Front half of a silver toy robot's body, with a retro face; indoor use, 300,000 a year. Sizes in mm from centre plane, rear joint plane (forward) and floor (height).

- Rear half: 1.2 × 5 screws at ±8.2, height 12.2, 1.2 of each outside us; 1.1 dowels, 1.2 long, at height 14.2.
- Rear block: 1.3 holes at ±5.15, height 31.
- Arms: 3 mm pegs with 3 × 0.6 O-rings, in the joint at height 17.8; collars from ±9.75 outward, heads from ±8.05 inward.
- Chest plate: pads 12 × 8.1 at height 16.1 and 8.1 × 9 at 10.9, corners cut 1.05; flange behind, 1.1 thick, to ±6.4, but ±6.2 below height 11.4.
- Mouth window: 7.1 × 3.2 at height 23.7, flanged 0.35 above and below.
- Sensor cups: 4.25 shanks aimed 30° outward through ±7.2, 5.2 forward, height 24.9.
- Antenna: 2 mm D-peg, 6.1 forward.
- Chassis: 2.4 web through our floor.
- Board: top corners rest at height 28.6.
- Legs: side plates between ±7.95 and ±9.45, which swing up to 3.1 forward and 7.1 high.
- Cell: 10 wide, its front 6.1 forward.

Nearly everything here faces forward or back, so the shell is injection moulded in ABS and opens along that line. Only the crown, with the antenna's hole, needs a slide. Walls are 1.5 mm and the roof 1.6.

The sensor bores point 30° off the opening direction. Flats above and below them let the mould draw straight, and scallops remove feather edges.

The chest window leaves 0.12 mm round the plate. Four ribs beside the flange are melted 0.6 mm over it, which saves screws and glue. The model shows them melted; the mould must be cut from make_front_shell(staked=False), which draws them straight and 2.07 mm high.

Columns at the sides take both screw and dowel. The pilots are 0.95 mm and 5.5 deep for the 3.8 mm of screw that enters. The shoulder bores are half round, with a 3.95 mm seat inside that squeezes the O-ring's 0.6 cord to 0.475.

The eyes are domes of the shell itself, and the panels and grooves are sunk only 0.25 to 0.3 mm.

The model, in CadQuery:

```python
"""Front shell."""

import cadquery as cq
from math import cos, radians, sin, tan

WALL = 1.5
RIB = 1
DRAFT = 1
EDGE_R = 0.4
PLAY = 0.1  # on each side of a locating face
LEAD_IN = 0.2  # chamfer of pegs and bores
GLUE = 0.15  # on the diameter of a glued seat
FAR, OVERCUT = 50, 0.1  # reach of a through cut, and how far a short one runs out
CHEST_Y = -9.3  # the share of the depth that lies before the joint
CHEST_X = 9.65
CHEST_TOP = 21.9
CHEST_FLAT_X = 6.75
SHOULDER_HALF = [(CHEST_X, 20.6), (8.1, CHEST_TOP)]
WAIST_Z = 11.3
SKIRT_X = 8.75
SKIRT_TOP = 10
SKIRT_BOTTOM = 4.45
SKIRT_END_Y, SKIRT_CUT_SLOPE = -3.4, 3  # the leg plates run behind it
CHEST_HALF = [(8.55, SKIRT_TOP), (CHEST_X, WAIST_Z), *SHOULDER_HALF]
SKIRT_HALF = [(3, SKIRT_BOTTOM), (SKIRT_X, SKIRT_BOTTOM + 0.25), (SKIRT_X, 14)]
CHEST_FACET = 22  # degrees by which the front falls away beside its flat
SKIRT_FACET, SKIRT_FACET_R, SKIRT_R = 34, 2, 0.7
CORNER_X = 8.7  # where the chest's facet turns into its corner
CORNER_FACET = 55
BROW_Z = 21  # foot of the bevel along the top of the chest
BROW_FACET = 58
WAIST_FACET_Z, WAIST_FACET = 10.4, (0.55, -0.75, -0.4)  # foot and normal of the facets under the chest's corners
PANEL_X, PANEL_TOP_Z, PANEL_PITCH, PANELS = 7.55, 19, 1.85, 3
PANEL_SIZE, PANEL_R = (1.25, 1.05), 0.15
DIAL_X, DIAL_Z, DIAL_SIZE = 8.45, 12.95, (1.6, 1.15)  # the half-round panel: its flat, its height, its half axes
PANEL_DEPTH = 0.3
GROOVE_Z = (7.6, 9.9)
GROOVE_FROM_X = (5.1, -6.6)  # the left grooves begin nearer the middle
GROOVE_W, GROOVE_DEPTH = 0.3, 0.25
FACE_Y = -8
HEAD_X = 5.9
HEAD_TOP = 32.1
HEAD_ROOT = 16  # head and cheeks run down into the chest
ROOF = 1.6
EYE_X, EYE_Z, EYE_D, EYE_H = 2.55, 28.25, 3, 0.7
MOUTH_Z, MOUTH_SIZE = 23.7, (7.3, 3.4)
SEAM_Y, SEAM_W, SEAM_DEPTH = -5.6, 0.25, 0.15
CROWN_POCKET = (3.6, 3.4, 0.3)  # sunk behind the seam
CHEEK_X, CHEEK_Y = 9, -6.3
CHEEK_TOP = 28.65
SENSOR_AT = (7.2, -5.2, 24.9)  # where a sensor cup's axis meets the cheek
SENSOR_ANGLE = 30
PLATE_UPPER = (12, 8.1, 16.1)  # width, height, middle
PLATE_LOWER = (8.1, 9, 10.9)
PLATE_CORNER = 1.05
PLATE_GAP = 0.12
FLANGE_T = 1.1
FLANGE_X = (6.4, 6.2)  # the flange lies behind the shell; its upper and lower half
LIP_T, LIP_LAP, STAKE_T = 1.15, 0.6, 0.6  # ribs beside the flange are melted over it, clear of the cell's width
LIP_TOP, LIP_BOTTOM = 19, 8.8
WING_BOTTOM = 8.15
SCREW_X, SCREW_Z = 8.2, 12.2
SCREW_PILOT = 0.95
DOWEL_Z, DOWEL_D, DOWEL_L = 14.2, 1.1, 1.2
COLUMN_X, COLUMN_Z = 6.9, (10.8, 15.4)
PILOT_DEPTH = 5.5
HORN_PEG_AT = (5.15, 31)
ANTENNA_Y = -6.1
STEM_D = 3
ANTENNA_PEG = (2, 1.5, 0.6)  # diameter, length, flat from the axis
WINDOW_FLANGE = (0.35, 0.55)  # width and thickness; it lies sunk in the face, above and below
WINDOW_NOTCH, GATE_ROOM = 3, 0.8  # the gate's stub lies in a notch of the upper flange and a pocket of the face
COLLAR_D = 4.6
COLLAR_SHANK_D = 4.25
SENSOR_BORE_L = 2.8
SENSOR_RIM = 0.55
SHOULDER_Z = 17.8
PEG_BORE = 3.2
RING_SEAT = (3.95, 0.7)
WEB_X = 1.2
NOTCH_Y = -4.6  # the web stops here in the floor of the front shell
TRAY_Z = (6.1, 7)
BOARD_STOP_Z = 28.6
SIDES = {"left": 1, "right": -1}


def facing_front(y):
    """Sketch x and y are the robot's x and z; extrusions run forward."""
    return cq.Workplane("XZ", origin=(0, y, 0))


def facing_back(y):
    """Sketch x and y are the robot's -x and z; extrusions run backward."""
    return cq.Workplane(cq.Plane((0, y, 0), (-1, 0, 0), (0, 1, 0)))


def facet(x, y, z, angle, side=1):
    """An upright plane through a point, turned outward from the front by the angle."""
    s, c = sin(radians(angle)), cos(radians(angle))
    return cq.Workplane(cq.Plane((side * x, y, z), (side * c, s, 0), (side * s, -c, 0)))


def beyond(plane, inset=0.0):
    """All that lies outside a plane, once that is sunk in by the inset."""
    return plane.workplane(offset=-inset).rect(2 * FAR, 2 * FAR).extrude(FAR)


def symmetric(plane, half, inset=0.0):
    outline = plane.polyline([*half, *[(-x, y) for x, y in reversed(half)]]).close()
    return outline.offset2D(-inset, "intersection") if inset else outline


def span(x0, x1, y0, y1, z0, z1):
    """A block between these coordinates."""
    middle = ((x0 + x1) / 2, (y0 + y1) / 2, (z0 + z1) / 2)
    return cq.Workplane("XY", origin=middle).box(abs(x1 - x0), abs(y1 - y0), abs(z1 - z0))


def widening(x0, x1, z0, z1, length):
    """A block that runs forward from the joint and widens by half the draft."""
    width, height = abs(x1 - x0), abs(z1 - z0)
    grow = 2 * length * tan(radians(DRAFT / 2))
    return (
        facing_front(0)
        .center((x0 + x1) / 2, (z0 + z1) / 2)
        .rect(width, height)
        .workplane(offset=length)
        .rect(width + grow, height + grow)
        .loft(ruled=True)
    )


def cut_corners(plane, width, height, middle, corner, inset=0.0):
    x, low, high = width / 2, middle - height / 2, middle + height / 2
    return symmetric(plane, [(x - corner, low), (x, low + corner), (x, high - corner), (x - corner, high)], inset)


def pair(x, z):
    return [(x, z), (-x, z)]


def off_parting(edge):
    """Whether an edge lies outside the joint between the shells."""
    return abs(edge.Center().y) > 0.01


def chest_form(inset=0.0):
    corner_y = CHEST_Y + (CORNER_X - CHEST_FLAT_X) * tan(radians(CHEST_FACET))
    brow = cq.Plane((0, CHEST_Y, BROW_Z), (1, 0, 0), (0, -cos(radians(BROW_FACET)), sin(radians(BROW_FACET))))
    form = symmetric(facing_front(0), CHEST_HALF, inset).extrude(-CHEST_Y - inset, taper=DRAFT)
    form = form.cut(beyond(cq.Workplane(brow), inset))
    for side in SIDES.values():
        form = form.cut(beyond(facet(CHEST_FLAT_X, CHEST_Y, 0, CHEST_FACET, side), inset))
        form = form.cut(beyond(facet(CORNER_X, corner_y, 0, CORNER_FACET, side), inset))
        under = cq.Plane((side * CHEST_FLAT_X, CHEST_Y, WAIST_FACET_Z), normal=(side * WAIST_FACET[0], *WAIST_FACET[1:]))
        form = form.cut(beyond(cq.Workplane(under), inset))
    if not inset:
        form = form.edges().filter(lambda e: off_parting(e) and e.BoundingBox().zmax > DOWEL_Z).fillet(EDGE_R)
    return form


def skirt_form(inset=0.0):
    def hem_or_corner(edge):
        middle = edge.Center()
        low = SKIRT_BOTTOM + inset + OVERCUT <= middle.z <= SKIRT_TOP
        return off_parting(edge) and low and (abs(middle.x) > SKIRT_X - inset - EDGE_R or middle.z < GROOVE_Z[0])

    form = symmetric(facing_front(0), SKIRT_HALF, inset).extrude(-CHEST_Y - inset, taper=DRAFT)
    for side in SIDES.values():
        form = form.cut(beyond(facet(CHEST_FLAT_X, CHEST_Y, 0, SKIRT_FACET, side), inset))
    if not inset:
        form = form.faces("<Y").edges("|Z").fillet(SKIRT_FACET_R)
    if inset in (0, WALL):
        form = form.edges().filter(hem_or_corner).fillet(EDGE_R if inset else SKIRT_R)
    return form


def head_form(inset=0.0):
    top = HEAD_TOP - inset * ROOF / WALL
    half = [(HEAD_X - inset, HEAD_ROOT), (HEAD_X - inset, top)]
    form = symmetric(facing_front(0), half).extrude(-FACE_Y - inset, taper=DRAFT)
    return form.edges().filter(lambda e: off_parting(e) and e.Center().z > CHEST_TOP).fillet(EDGE_R)


def cheeks_form(inset=0.0):
    half = [(CHEEK_X - inset, HEAD_ROOT), (CHEEK_X - inset, CHEEK_TOP - inset)]
    form = symmetric(facing_front(0), half).extrude(-CHEEK_Y, taper=DRAFT)
    for side in SIDES.values():
        form = form.cut(beyond(facet(*SENSOR_AT, SENSOR_ANGLE, side), inset))
    return (
        form.edges()
        .filter(lambda e: off_parting(e) and e.Center().z > CHEST_TOP and abs(e.Center().x) > HEAD_X)
        .fillet(EDGE_R)
    )


def front_form(inset=0.0):
    """The front shell's outside, or the same form sunk in by the inset."""
    return chest_form(inset).union(skirt_form(inset)).union(head_form(inset)).union(cheeks_form(inset))


def side_panels():
    plane = facing_front(CHEST_Y / 2)
    panels = (
        plane.pushPoints([(PANEL_X, PANEL_TOP_Z - k * PANEL_PITCH) for k in range(PANELS)])
        .rect(*PANEL_SIZE)
        .extrude(FAR)
        .edges("|Y")
        .fillet(PANEL_R)
    )
    dial = (
        facing_front(CHEST_Y / 2)
        .center(DIAL_X, DIAL_Z)
        .ellipse(*DIAL_SIZE)
        .extrude(FAR)
        .cut(span(DIAL_X, DIAL_X + FAR, -2 * FAR, FAR, -FAR, FAR))
    )
    return panels.union(dial).mirror("YZ", union=True)


def engraving():
    """The sunk panels of the chest and the grooves of the skirt."""
    panels = side_panels().cut(chest_form(PANEL_DEPTH))
    grooves = cq.Workplane("XY")
    for z in GROOVE_Z:
        for x in GROOVE_FROM_X:
            grooves = grooves.add(span(x, x / abs(x) * CHEST_X, -FAR, 0, z - GROOVE_W / 2, z + GROOVE_W / 2))
    grooves = grooves.combine().cut(skirt_form(GROOVE_DEPTH))
    return [panels, grooves]


def eyes():
    """Spherical caps on the face."""
    radius = (EYE_D * EYE_D / 4 + EYE_H * EYE_H) / (2 * EYE_H)
    balls = facing_front(FACE_Y - EYE_H + radius).pushPoints(pair(EYE_X, EYE_Z)).sphere(radius)
    return balls.intersect(span(-FAR, FAR, -FAR, FACE_Y + 0.1 * EYE_H, -FAR, FAR))


def sensor_bore(side):
    """Seat of a sensor cup's shank."""
    x, y, z = SENSOR_AT
    d, slant = COLLAR_SHANK_D + GLUE, radians(SENSOR_ANGLE)
    bore = (
        facet(*SENSOR_AT, SENSOR_ANGLE, side)
        .workplane(offset=COLLAR_D)
        .circle(d / 2)
        .extrude(-(COLLAR_D + SENSOR_BORE_L))
    )
    # scallops where it would leave feather edges, in the cheek's side and inside the head
    for face_x, way in ((CHEEK_X, 1), (HEAD_X - WALL, -1)):
        from_x = face_x - way * SENSOR_RIM
        scallop = (
            cq.Workplane("YZ", origin=(side * from_x, y - (from_x - x) / tan(slant), z))
            .ellipse(d / 2 / sin(slant), d / 2)
            .extrude(side * way * (SENSOR_RIM + 2 * OVERCUT))
        )
        bore = bore.union(scallop)
    # flats above and below let the mould open straight
    back_y = y + WALL / cos(slant)
    flats = span(side * (x - WALL * sin(slant)), side * x, back_y - 2 * WALL, back_y, z - d / 2 - 0.01, z + d / 2 + 0.01)
    return bore.union(flats)


def shoulder_bores():
    """Half of them lies in each shell; the friction rings sit on the inside."""
    axis = cq.Workplane("YZ", origin=(0, 0, SHOULDER_Z))
    seats = axis.circle(RING_SEAT[0] / 2).extrude(CHEST_X - WALL + RING_SEAT[1], both=True)
    bores = cq.Workplane("YZ", origin=(0, 0, SHOULDER_Z)).circle(PEG_BORE / 2).extrude(FAR, both=True)
    return bores.union(seats)


def antenna_hole():
    d, _, flat = ANTENNA_PEG
    hole = cq.Workplane("XY", origin=(0, ANTENNA_Y, HEAD_TOP)).circle((d + GLUE) / 2).extrude(-(ROOF + 2 * OVERCUT))
    return hole.cut(span(-FAR, FAR, -FAR, ANTENNA_Y - flat - GLUE / 2, 0, FAR))


def skirt_cutaway():
    """Behind the skirt the shell is cut away for the legs."""
    top = [(y, WING_BOTTOM + y * tan(radians(SKIRT_CUT_SLOPE))) for y in (1, SKIRT_END_Y)]
    side = [(SKIRT_END_Y, -FAR), (1, -FAR), *top]
    return cq.Workplane("YZ").polyline(side).close().extrude(FAR, both=True)


ANTENNA_Z = HEAD_TOP + ANTENNA_Y * tan(radians(DRAFT))


def make_front_shell():
    inside_y = CHEST_Y + WALL
    room = front_form(WALL)
    for side in SIDES.values():
        # column for a screw and a dowel, and the rib that the board's top rests against
        room = room.cut(widening(side * COLUMN_X, side * CHEST_X, *COLUMN_Z, -inside_y))
        room = room.cut(widening(side * (HEAD_X - WALL - RIB), side * HEAD_X, BOARD_STOP_Z - RIB, BOARD_STOP_Z, -FACE_Y))
    shell = front_form().cut(room).cut(skirt_cutaway())
    for sunk in engraving():
        shell = shell.cut(sunk)

    # face
    shell = shell.union(eyes())
    face_inside = FACE_Y + WALL
    mouth = facing_front(face_inside).center(0, MOUTH_Z).rect(*MOUTH_SIZE).extrude(WALL)
    rebate = (  # for the window's flange
        facing_front(face_inside)
        .center(0, MOUTH_Z)
        .rect(MOUTH_SIZE[0], MOUTH_SIZE[1] + 2 * WINDOW_FLANGE[0])
        .extrude(WINDOW_FLANGE[1])
    )
    notch = span(
        -WINDOW_NOTCH / 2, WINDOW_NOTCH / 2,
        face_inside - WINDOW_FLANGE[1], face_inside,
        MOUTH_Z, MOUTH_Z + MOUTH_SIZE[1] / 2 + GATE_ROOM,
    )
    shell = shell.cut(mouth).cut(rebate.union(notch))
    for side in SIDES.values():
        shell = shell.cut(sensor_bore(side))

    # crown
    width, length, depth = CROWN_POCKET
    shell = shell.cut(span(-CHEEK_X, CHEEK_X, SEAM_Y - SEAM_W, SEAM_Y, ANTENNA_Z - SEAM_DEPTH, FAR))
    seat = cq.Workplane("XY", origin=(0, ANTENNA_Y, 0)).circle(STEM_D / 2).extrude(2 * FAR)  # the antenna's seat
    pocket = span(-width / 2, width / 2, SEAM_Y, SEAM_Y + length, ANTENNA_Z - depth, FAR).cut(seat)
    shell = shell.cut(pocket).cut(antenna_hole())
    pegs = (
        facing_back(0)
        .pushPoints(pair(*HORN_PEG_AT))
        .circle(DOWEL_D / 2)
        .extrude(DOWEL_L)
        .faces(">Y")
        .edges()
        .chamfer(LEAD_IN)
    )
    shell = shell.union(pegs)

    # chest window, and the ribs that are melted over the plate's flange
    for pad in (PLATE_UPPER, PLATE_LOWER):
        shell = shell.cut(cut_corners(facing_front(inside_y), *pad, PLATE_CORNER, -PLATE_GAP).extrude(WALL))
    for x, (low, high) in zip(FLANGE_X, ((COLUMN_Z[1], LIP_TOP), (LIP_BOTTOM, COLUMN_Z[0]))):
        shanks = (
            facing_back(inside_y)
            .pushPoints(pair(x + PLAY + LIP_T / 2, (low + high) / 2))
            .rect(LIP_T, high - low)
            .extrude(FLANGE_T, taper=DRAFT)
        )
        shell = shell.union(shanks)
        for side in SIDES.values():
            head_y = inside_y + FLANGE_T
            shell = shell.union(
                span(side * (x - LIP_LAP), side * (x + PLAY + LIP_T), head_y, head_y + STAKE_T, low, high)
            )

    # screws, dowels, shoulders, and the notch for the chassis
    pilots = facing_front(0).pushPoints(pair(SCREW_X, SCREW_Z)).circle(SCREW_PILOT / 2).extrude(PILOT_DEPTH)
    dowels = facing_front(0).pushPoints(pair(SCREW_X, DOWEL_Z)).circle(DOWEL_D / 2 + PLAY).extrude(2 * DOWEL_L)
    shell = shell.cut(pilots).cut(dowels).cut(shoulder_bores())
    return shell.cut(span(-WEB_X - PLAY, WEB_X + PLAY, NOTCH_Y, 0, 0, TRAY_Z[0]))


result = make_front_shell()
```
